Each end of a submerged pump motor needs a closure that carries the shaft's bearing and keeps pool water out. Distances are from the end of the motor's tube, positive toward the water.

- Tube: 52 mm outside, 47 mm bore, with two M3 threads 20.5 mm either side of the axis.
- Bearing: a 608 (22 × 7 mm) from −2.5, with 1 mm behind its outer ring for a shim or wave washer of 16 mm bore or more.
- Seals: two lip seals, 16 mm outside and 7 mm wide, on a 7 mm shaft that is polished from +7 on. They may reach +23.
- Housing: a bore of 28.2 mm surrounds it up to +20 and seals on a 24 × 2.5 mm O-ring.
- Thrust is up to 25 N at 2,800 rpm.
- About 7 W of motor heat must pass to the chlorinated water at the outer end. 60,000 a year.

Bearing and seals must share one axis, and heat must get out, so this is a metal part turned on all its seats. Brass conducts roughly eight times as well as stainless steel. Through the nose, a ring of 28 over 16 mm and some 20 mm long, 7 W costs about 3 K.

A 4 mm flange as wide as the tube carries a nose of only 28 mm. Cut from solid bar, most of the metal would become chips. At this volume a forging pays, with turning only to finish it. Nickel plating protects it from chlorine; the seats are masked to keep their size.

A short spigot centres it in the tube. The bearing's seat is 22.01 mm across and 8 mm deep, which leaves the 1 mm for shim or washer. A web 2.5 mm thick parts it from the seals' bore, which runs from +9 to +23. The O-ring's groove lies outside the seals with 4 mm of brass between, and gives 16% squeeze.

CAD program (CadQuery, mm):

```python
"""End shield. Carries a bearing and two lip seals, and leads the motor's heat to the water.
z runs from the motor's middle toward the water; the end of the motor's tube is at z = 46."""

import cadquery as cq

MOTOR_R, MOTOR_BORE, MOTOR_Y, MOTOR_SCREW_R = 26, 23.5, 46, 20.5
BEARING_SEAT = 22.01
BEARING_W = 7
BEARING_Y = 43.5
WAVE_GAP = 1
SEAL_D, SEAL_W, SEALS = 16, 7, 2  # DIN 3760 7 x 16 x 7
SHIELD_Y, SHIELD_NOSE_R, SHIELD_END, SHIELD_WEB_D = 50, 14, 69, 12
SHIELD_GROOVE, SHIELD_RING = (59.5, 63), (24, 2.5)


seat, seal, web = BEARING_SEAT / 2, SEAL_D / 2, SHIELD_WEB_D / 2
seals, nose, root, shoulder = SHIELD_END - SEALS * SEAL_W, SHIELD_NOSE_R, SHIELD_RING[0] / 2, BEARING_Y + BEARING_W + WAVE_GAP
shield = (
    cq.Workplane("XZ")
    .polyline([(seat + 0.5, BEARING_Y), (MOTOR_BORE - 0.53, BEARING_Y), (MOTOR_BORE - 0.03, BEARING_Y + 0.5), (MOTOR_BORE - 0.03, MOTOR_Y), (MOTOR_R, MOTOR_Y), (MOTOR_R, SHIELD_Y), (nose, SHIELD_Y),
               (nose, SHIELD_GROOVE[0]), (root, SHIELD_GROOVE[0]), (root, SHIELD_GROOVE[1]), (nose, SHIELD_GROOVE[1]), (nose, SHIELD_END - 0.8), (nose - 0.8, SHIELD_END),
               (seal + 0.5, SHIELD_END), (seal, SHIELD_END - 0.5), (seal, seals), (web, seals), (web, shoulder + 1), (seal, shoulder + 1),
               (seal, shoulder), (seat, shoulder), (seat, BEARING_Y + 0.5)])
    .close()
    .revolve(360, (0, 0), (0, 1))
    .copyWorkplane(cq.Workplane("XY", origin=(0, 0, SHIELD_Y)))
    .pushPoints([(0, MOTOR_SCREW_R), (0, -MOTOR_SCREW_R)])
    .hole(2 * 1.7)
)

result = shield
```
